Upper half of a 109 g quadcopter with four folding arms. Datum: x from the middle, y aft, z from the floor, in mm.
- Arm axes: x ±25; front y -16, roots z 33.3 to 40; rear y 41.5, roots z 10.3 to 17. Bores 4.1.
- Open arms: front 13° forward of square, rear 16° aft; they fold 103° toward each other. Hold both ends by notches 4.4 from the axis. Front arms sweep 104.8°.
- Each rotor lifts 0.36 N, 72 from its axis.
- Lower shell: seam z 35.5 to y 7, falling to 17.2 at y 22. Screws of 1.4 from below at the arm axes, (±17.6, -27) and (±20.6, 50.2).
- Circuit board: top z 39.8, holes (±11.5, ±25.5).
- Button: diameter 5.6 at (0, 12).
- Battery: x ±11.7, top z 25.9, both long top edges bevelled 2.4, leaves aft.
- Sensor foam: 6 x 6 x 5 at (5.5, -22).
- Dry, 0 to 40 °C; 50,000 a year.

The shell has to be light and also hold the arms, so I mould it in polypropylene with 1 mm walls. The material is light and bends well, which lets the detents be part of the shell. Beside each hinge a finger hangs from the ceiling, with a nose that rides on the arm's root and bends 0.55 mm between notches. The front fingers are short and 1.3 mm thick; the rear ones have more height and are 2.1 mm thick. Both widen toward the root to spread the strain, about 1% at the front.

The arms turn on 4 mm posts. Gussets on each post end 0.1 mm above the arm and keep it down. Posts, fingers and screw bosses all point down, so the core forms them without slides, and the front windows open at the seam. A ramped keel under the roof holds the battery down, and a thin frame keeps the sensor foam in place.

CAD program (CadQuery, mm):

```python
"""Top shell."""

import math
import cadquery as cq

WALL = 1.0
RIB = 0.7
DRAFT = math.tan(math.radians(1))
FINE_DRAFT = math.tan(math.radians(0.7))  # arms, bosses and ribs
BIG_PILOT = 1.1
BIG_HEAD = 1.2
BOSS_D = 3.0
LEAD = 0.3
HINGE_X = 25.0
FRONT_Y, FRONT_Z, FRONT_SWEEP = -16.0, 29.0, -13.0  # hinge, underside of the arm, arm's heading
REAR_Y, REAR_Z, REAR_SWEEP = 41.5, 6.0, 16.0
FRONT_STOP, WINDOW_SPARE = 104.8, 2.5  # pushed further, the pod lands on the fuselage before the hinge is loaded
FRONT_SEAM = 35.5
REAR_SEAM = 17.2
SEAM = [(-80, FRONT_SEAM), (7, FRONT_SEAM, 4), (22, REAR_SEAM, 4), (80, REAR_SEAM)]
NOSE = [(0, -58.6, 90), (13.2, -57.2), (17.7, -52.8), (17.8, -34)]
FRONT_LUG = [(27.6, -29.3, 5), (30.5, -13, 4), (17.5, 2.5)]
TOP_FLANK = [(17.2, 16, 200), (14.4, 61), (0, 61.5)]
TAIL_STEP, TAIL_STEP_LEAN = [(20, 41.9), (20, 70), (11.9, 70), (13, 46.1)], 0.2  # where the tail narrows; the step leans forward
TAIL_SLOPE = [(61.4, 27), (57.6, 46), (54.5, 51)]  # y, z
REAR_LUG = [(0, 27), (14.5, 27), (30.7, 40.5, 3.5), (28.6, 48.2, 4), (22.3, 53.6, 4), (16.6, 55.4), (16.3, 61.5, 1.5), (0, 62)]
NOSE_BEVEL = [*NOSE[:2], (60, -11.5), (60, 90), (0, 90)]
NOSE_BEVEL_Z, NOSE_BEVEL_RUN = 40.2, 1.4
ROOF_TOP, ROOF_Y, ROOF_R = 48.1, 28.0, 615.0
ROOF = [(13.5, 0), (17.5, 1.7), (40, 4.6)]  # half width, drop
TAIL_ROOF, TAIL_Y = [(9.6, 0), (14, 2.6), (40, 18)], 43.0
FRONT_LUG_Z, REAR_LUG_Z = 30.8, 7.0  # undersides
REAR_LUG_TOP, REAR_LUG_RISE, REAR_LUG_MAX = (16.5, 28.8, 24.7), (-0.115, 0.125), 28.0
FRONT_SCREW = (17.6, -27)
REAR_SCREW = (20.6, 50.2)
BUTTON_Y = 12.0
BUTTON_D = 5.6
POST_D = 4.0
POST_GUSSET = 2.9
POST_SINK = 0.6
DETENT_AT = 210.0
DETENT_RIDE = 0.55
NOSE_W, NOSE_H, FINGER_TIP_W, FINGER_ROOT_W, FINGER_FLARE = 0.6, 0.45, 3.6, 8.0, 0.6
FRONT_FINGER_T, REAR_FINGER_T = 1.3, 2.1
BOARD_Z = 39.0
BOARD_T = 0.8
BOARD_HOLES = [(x, y) for x in (11.5, -11.5) for y in (-25.5, 25.5)]
BAROMETER = (5.5, -22)
BAROMETER_FOAM = (6.0, 6.0, 5.0)
ARM_W, ROOT_Z, ROOT_TOP, END_PLAY = 9.5, 4.3, 11.0, 0.1
PACK_X = 11.7
PACK_SEAM = 20.0
PACK_Z1 = 25.9
PACK_PLAY = 0.2
SHOULDER = 2.4  # both top edges are bevelled, and so is the bay's mouth: upside down, the pack doesn't go in
SILL = (53.7, 56.0)
THROAT_Y = 61.1
KEEL_Y, KEEL_RAMP = (30.0, 39.0), (7.0, 3.5)
ARMS = {
    "FL": dict(side=1, y=FRONT_Y, z=FRONT_Z, sweep=FRONT_SWEEP),
    "FR": dict(side=-1, y=FRONT_Y, z=FRONT_Z, sweep=FRONT_SWEEP),
    "RL": dict(side=1, y=REAR_Y, z=REAR_Z, sweep=REAR_SWEEP),
    "RR": dict(side=-1, y=REAR_Y, z=REAR_Z, sweep=REAR_SWEEP),
}


def both(half):
    """A whole outline, anticlockwise, from its +x half."""
    return half + [(-p[0], *p[1:]) for p in reversed(half) if p[0]]


def box_plan(x0, x1, y0, y1):
    return [(x0, y0), (x1, y0), (x1, y1), (x0, y1)]


def flipped(plan, side):
    return plan if side > 0 else [(-p[0], *p[1:]) for p in reversed(plan)]


def pair(at):
    return [at, (-at[0], *at[1:])]


def polar(r, angle, x=0.0):
    return x + r * math.cos(math.radians(angle)), r * math.sin(math.radians(angle))


def ring(plan, z, inset=0.0):
    """An anticlockwise outline with its corner radii, moved inward by inset."""
    corners = []
    for before, p, after in zip(plan[-1:] + plan, plan, plan[1:] + plan[:1]):
        a = cq.Vector(p[0] - before[0], p[1] - before[1], 0).normalized()
        b = cq.Vector(after[0] - p[0], after[1] - p[1], 0).normalized()
        turn = math.atan2(a.cross(b).z, a.dot(b))
        inward = cq.Vector(-a.y - b.y, a.x + b.x, 0).normalized()
        at = cq.Vector(p[0], p[1], z) + inward * (inset / math.cos(turn / 2))
        if len(p) > 2 and p[2]:
            r = max(p[2] - math.copysign(1, turn) * inset, 0.15)
            run = r * abs(math.tan(turn / 2))
            corners.append((at - a * run, at + inward * math.copysign(r / math.cos(turn / 2) - r, turn), at + b * run))
        else:
            corners.append((at,))
    edges = []
    for corner, following in zip(corners, corners[1:] + corners[:1]):
        if len(corner) == 3:
            edges.append(cq.Edge.makeThreePointArc(*corner))
        edges.append(cq.Edge.makeLine(corner[-1], following[0]))
    return cq.Wire.assembleEdges(edges)


def stack(plan, *levels):
    """An outline lofted through (z, inset) levels."""
    return cq.Solid.makeLoft([ring(plan, z, inset) for z, inset in levels], True)


def drafted(plan, z0, z1, at, slope, inset=0.0):
    """True to its outline at height `at`, and drawn in by slope for each mm above that."""
    return stack(plan, *((z, inset + slope * (z - at)) for z in (z0, z1)))


def rib(x0, x1, y0, y1, tip, root):
    """A rib of these sizes at its tip, thicker toward its root."""
    return drafted(box_plan(min(x0, x1), max(x0, x1), y0, y1), *sorted((tip, root)), tip, math.copysign(FINE_DRAFT, tip - root))


def boss(at, d, tip, root, slope=FINE_DRAFT):
    """A boss or core pin of diameter d at its tip, thicker toward its root."""
    height = abs(root - tip)
    return cq.Solid.makeCone(d / 2, d / 2 + slope * height, height, cq.Vector(*at, tip), cq.Vector(0, 0, root - tip))


def pointed(at, d, tip, root):
    """A boss with a chamfered tip."""
    way = math.copysign(1, root - tip)
    point = cq.Solid.makeCone(d / 2 - LEAD, d / 2, LEAD, cq.Vector(*at, tip), cq.Vector(0, 0, way))
    return boss(at, d, tip + way * LEAD, root).fuse(point)


def block(x0, x1, y0, y1, z0, z1):
    return cq.Solid.makeBox(abs(x1 - x0), y1 - y0, z1 - z0, cq.Vector(min(x0, x1), y0, z0))


def along_x(profile, inset=0.0, half=60):
    """A (y, z) profile drawn right across."""
    face = cq.Face.makeFromWires(ring(profile, -half, inset)).moved(cq.Location(cq.Plane.named("YZ")))
    return cq.Solid.extrudeLinear(face, cq.Vector(2 * half, 0, 0))


def turned(angle):
    return cq.Location(cq.Vector(0, 0, 0), cq.Vector(0, 0, 1), angle)


def heading(arm):
    return arm["sweep"] if arm["side"] > 0 else 180 - arm["sweep"]


def folds(arm):
    """1 if the arm folds anticlockwise, seen from above."""
    return arm["side"] * (1 if arm["y"] < 0 else -1)


def hinge(arm):
    return arm["side"] * HINGE_X, arm["y"]


def arm_place(arm):
    return cq.Location(cq.Vector(*hinge(arm), arm["z"])) * turned(heading(arm))


def finger_place(arm):
    return arm_place(arm) * turned(folds(arm) * DETENT_AT)


def roof_z(y):
    return ROOF_TOP - ROOF_R + math.sqrt(ROOF_R ** 2 - (y - ROOF_Y) ** 2)


def under_lug(x, y):
    """The height of the ceiling in a hinge lug."""
    if y > REAR_LUG_TOP[1]:
        return REAR_LUG_TOP[2] + REAR_LUG_RISE[0] * (abs(x) - REAR_LUG_TOP[0]) + REAR_LUG_RISE[1] * (y - REAR_LUG_TOP[1]) - WALL
    (x0, drop0), (x1, drop1) = ROOF[1:]
    return roof_z(y) - drop0 - (drop1 - drop0) * (abs(x) - x0) / (x1 - x0) - WALL


def finger_root(arm):
    """Where the detent's finger meets the ceiling."""
    x, y, _ = (finger_place(arm) * cq.Location(cq.Vector(CAM_R + 0.5, 0, 0))).toTuple()[0]
    return x, y, under_lug(x, y)


SILL_Z, LINTEL_Z = ROOT_Z - END_PLAY, ROOT_TOP + END_PLAY  # the hinge windows, from the arm's underside
CAM_R = ARM_W / 2
HINGE_SEATS = [(hinge(a), a["z"] + SILL_Z - POST_SINK - WALL) for a in ARMS.values()]
LUG_SEATS = [(p, FRONT_LUG_Z + BIG_HEAD) for p in pair(FRONT_SCREW)] + [(p, REAR_LUG_Z + BIG_HEAD) for p in pair(REAR_SCREW)]


def roof(rows, inset):
    """All that lies under the arched top and its side facets."""
    half = [(x, ROOF_TOP - drop) for x, drop in rows]
    section = [(-rows[-1][0], 0), (rows[-1][0], 0), *reversed(half), *[(-x, z) for x, z in half]]
    axis = cq.Vector(0, ROOF_Y, ROOF_TOP - ROOF_R), cq.Vector(1, ROOF_Y, ROOF_TOP - ROOF_R)
    face = cq.Face.makeFromWires(ring(section, -ROOF_Y, inset)).moved(cq.Location(cq.Plane.named("XZ")))
    return cq.Solid.revolve(face.rotate(*axis, -5), 15, *axis)


def rear_lug_roof(side, inset):
    x, y, z = REAR_LUG_TOP
    top = cq.Plane(
        origin=(side * x, y, z - inset),
        xDir=(1, 0, side * REAR_LUG_RISE[0]),
        normal=(-side * REAR_LUG_RISE[0], -REAR_LUG_RISE[1], 1),
    )
    return cq.Workplane(top).rect(180, 180).extrude(-60)


def upper_form(inset=0.0):
    form = cq.Workplane(obj=drafted(both(NOSE + FRONT_LUG + TOP_FLANK), 12, 52, FRONT_SEAM, DRAFT, inset))
    for side in (1, -1):
        rise = cq.Vector(-side * DRAFT, -TAIL_STEP_LEAN, 1) * 25
        step = cq.Face.makeFromWires(ring(flipped(TAIL_STEP, side), FRONT_SEAM, -inset)).translate(rise * -1)
        form = form.cut(cq.Solid.extrudeLinear(step, rise * 2))
    bevel = drafted(both(NOSE_BEVEL), 37, 52, NOSE_BEVEL_Z - inset * 1.25, NOSE_BEVEL_RUN).fuse(block(-40, 40, -62, 70, 0, 37))
    lugs = (
        cq.Workplane(obj=drafted(both(REAR_LUG), 12, REAR_LUG_MAX - inset, REAR_SEAM, DRAFT, inset))
        .intersect(rear_lug_roof(1, inset))
        .intersect(rear_lug_roof(-1, inset))
    )
    return (
        form.intersect(roof(ROOF, inset))
        .intersect(bevel)
        .cut(block(-20, 20, TAIL_Y - inset, 70, 40, 55).cut(roof(TAIL_ROOF, inset - 0.05)))
        .intersect(along_x([(-70, 0), (TAIL_SLOPE[0][0], 0), *TAIL_SLOPE, (-70, TAIL_SLOPE[-1][1])], inset))
        .union(lugs)
    )


def below_seam():
    return along_x([(-80, -20), (80, -20), *reversed(SEAM)])


def hinge_window(arm):
    """What the arm sweeps: the window's first jamb stops it when open."""
    jamb, swing = CAM_R + 0.02, FRONT_STOP + WINDOW_SPARE
    c, s = polar(1, swing)
    plan = [(2.5, -jamb), (22, -jamb), polar(30, swing / 2)]
    plan += [(x * c - jamb * s, x * s + jamb * c) for x in (22, 2.5)]
    if folds(arm) < 0:
        plan = [(x, -y) for x, y in reversed(plan)]
    return drafted(plan, 0, LINTEL_Z, LINTEL_Z, FINE_DRAFT).moved(arm_place(arm))


def tunnel_mouth():
    """The bay's mouth, flared all round."""
    x, top, throat = PACK_X + PACK_PLAY, PACK_Z1 + PACK_PLAY, THROAT_Y
    half = [(x + DRAFT * (PACK_SEAM - 10), 10), (x - DRAFT * (top - SHOULDER - PACK_SEAM), top - SHOULDER), (x - SHOULDER, top)]
    upright = cq.Location(cq.Plane.named("XZ"))
    levels = ((SILL[1] + 3, 0), (throat, 0), (throat + 2, 2))
    return cq.Solid.makeLoft([ring(both(half), -y, -flare).moved(upright) for y, flare in levels], True)


def finger(arm):
    """The leaf whose nose presses into the notches of the arm's cam. It widens toward its flared root, so that it bends evenly."""
    thick, root = FRONT_FINGER_T if arm["y"] < 0 else REAR_FINGER_T, finger_root(arm)[2] - arm["z"]

    def section(z, width, grow, blunt=0.0):
        face, nose = CAM_R - DETENT_RIDE + NOSE_H - grow, NOSE_W / 2 + grow / 2
        half = [(face - NOSE_H + blunt, nose + blunt), (face, nose + NOSE_H), (face, width / 2), (face + thick + 2 * grow, width / 2)]
        return ring([(x, -y) for x, y in half] + half[::-1], z)

    slim = FINE_DRAFT * (root - ROOT_Z)
    sections = [
        section(ROOT_Z - 2 * LEAD, FINGER_TIP_W - 0.2, -0.01, LEAD),
        section(ROOT_Z, FINGER_TIP_W, 0),
        section(root - FINGER_FLARE, FINGER_ROOT_W, slim),
        section(root + 2 * FINGER_FLARE, FINGER_ROOT_W + 1, slim + 1.5 * FINGER_FLARE),
    ]
    return cq.Solid.makeLoft(sections, True).moved(finger_place(arm))


inside = cq.Workplane("XY")
for arm in ARMS.values():
    inside = inside.union(pointed(hinge(arm), POST_D, arm["z"] + SILL_Z - POST_SINK, 52))
    for angle in (45, 135):  # gussets, whose ends keep the arm down
        gusset = rib(-POST_GUSSET, POST_GUSSET, -0.5, 0.5, LINTEL_Z, 25)
        inside = inside.union(gusset.moved(finger_place(arm) * turned(angle)))
    inside = inside.union(finger(arm))
for at, seat in LUG_SEATS:
    inside = inside.union(boss(at, BOSS_D, seat + WALL, 52))
for at in BOARD_HOLES:
    inside = inside.union(boss(at, BOSS_D, BOARD_Z + BOARD_T, 52))
(y0, y1), (run, rise), low = KEEL_Y, KEEL_RAMP, PACK_Z1 + PACK_PLAY  # a ramped keel keeps the battery down
keel = along_x([(y0 - 1, low), (y1 - run, low), (y1 + 0.5, low + rise), (y1 + 0.5, 53), (y0 - 1, 53)])
inside = inside.union(rib(-RIB / 2, RIB / 2, y0, y1, low, 52).intersect(keel))
x, y = BAROMETER  # a frame for the barometer's foam
nest = box_plan(x - BAROMETER_FOAM[0] / 2, x + BAROMETER_FOAM[0] / 2, y - BAROMETER_FOAM[1] / 2, y + BAROMETER_FOAM[1] / 2)
tip = roof_z(y) - WALL - 2
inside = inside.union(drafted(nest, tip, 52, tip, -FINE_DRAFT, -RIB).cut(drafted(nest, tip, 52, tip, FINE_DRAFT)))
for s in (1, -1):  # locates the nose
    inside = inside.union(rib(s * 6, s * 7.2, -56.6, -54.8, FRONT_SEAM - 1.5, 52).fuse(rib(s * 6, s * 7.2, -58, -56, FRONT_SEAM, 52)))
inside = inside.intersect(upper_form(WALL / 2).union(block(-40, 40, -62, 70, 0, 12.5)))

shell = upper_form().cut(below_seam()).cut(upper_form(WALL)).cut(tunnel_mouth())
for arm in ARMS.values():
    if arm["y"] < 0:
        shell = shell.cut(hinge_window(arm))
shell = shell.union(inside)
for at, seat in HINGE_SEATS + LUG_SEATS:
    shell = shell.cut(boss(at, BIG_PILOT - 0.06, seat + WALL + 4.8, seat))
for at in BOARD_HOLES:
    shell = shell.cut(boss(at, BIG_PILOT - 0.06, BOARD_Z + 4.7, BOARD_Z))
shell = (
    shell.copyWorkplane(cq.Workplane("XY", origin=(0, 0, roof_z(BUTTON_Y) + 0.2)))
    .pushPoints([(0, BUTTON_Y)])
    .cskHole(BUTTON_D + 0.4, BUTTON_D + 2.6, 130, depth=3)
)

result = shell
```
